Inside a robot's forearm a hollow shaft carries 54 N m at up to 1,930 rpm to the wrist, and this is its middle piece. It joins two steel end pieces whose facing shoulders are 680 mm apart; they are turned to suit it and welded on, and the finished shaft runs in bearings 786 mm apart. A separate 20 mm shaft turns inside it at up to 3,600 rpm, and outside it must pass through 60 mm bores. The space is dry, and 1,000 shafts are built a year.

The room lies between a 20 mm shaft and a 60 mm bore. A tube of 50 mm outside with a 4 mm wall leaves 11 mm round the inner shaft and 5 mm outside.

Strength is no issue: 54 N m on a polar section modulus of 12.3 cm³ gives 4.4 MPa. Stiffness matters more. The tube twists by 0.085° over its length, and on bearings 786 mm apart the bare tube would whirl only above 12,000 rpm, about six times its speed.

Drawn precision tube in S355 is round and even enough to run as it comes, and it welds readily. So the piece is only sawn square to 680 mm. Everything that needs a fit sits on the end pieces and is ground after welding, when the distortion is over.

The part in build123d (millimetres):

```python
"""Shaft tube."""

from collections import namedtuple
from build123d import *

UP = (Align.CENTER, Align.CENTER, Align.MIN)
FOREARM_LENGTH = 1225
INPUT_START = 6
Gear = namedtuple("Gear", "module teeth width length hub bore")  # teeth from z = 0, hub on to `length`
BEND_PINION = Gear(2, 52, 16, 41, 36, 19)
Mitre = namedtuple("Mitre", "module teeth face web back")  # web, back: the hub's two faces, from the apex
MITRE_PINION = Mitre(2.5, 32, 13, 49, 73)
STUB_TIP = 5
STUB_COLLAR = 90
TUBE_D = 50
TUBE_WALL = 4
SIDE_MOTOR_X = 115
APEX_X = -180
BEND_WHEEL_X = SIDE_MOTOR_X + INPUT_START + BEND_PINION.length - BEND_PINION.width
STUB_X = (BEND_WHEEL_X - STUB_TIP, FOREARM_LENGTH + APEX_X - MITRE_PINION.web + STUB_TIP)
TUBE_LENGTH = STUB_X[1] - STUB_X[0] - 2 * STUB_COLLAR

with BuildPart() as tube:
    Cylinder(TUBE_D / 2, TUBE_LENGTH, align=UP)
    Hole(TUBE_D / 2 - TUBE_WALL)

result = tube.part
```
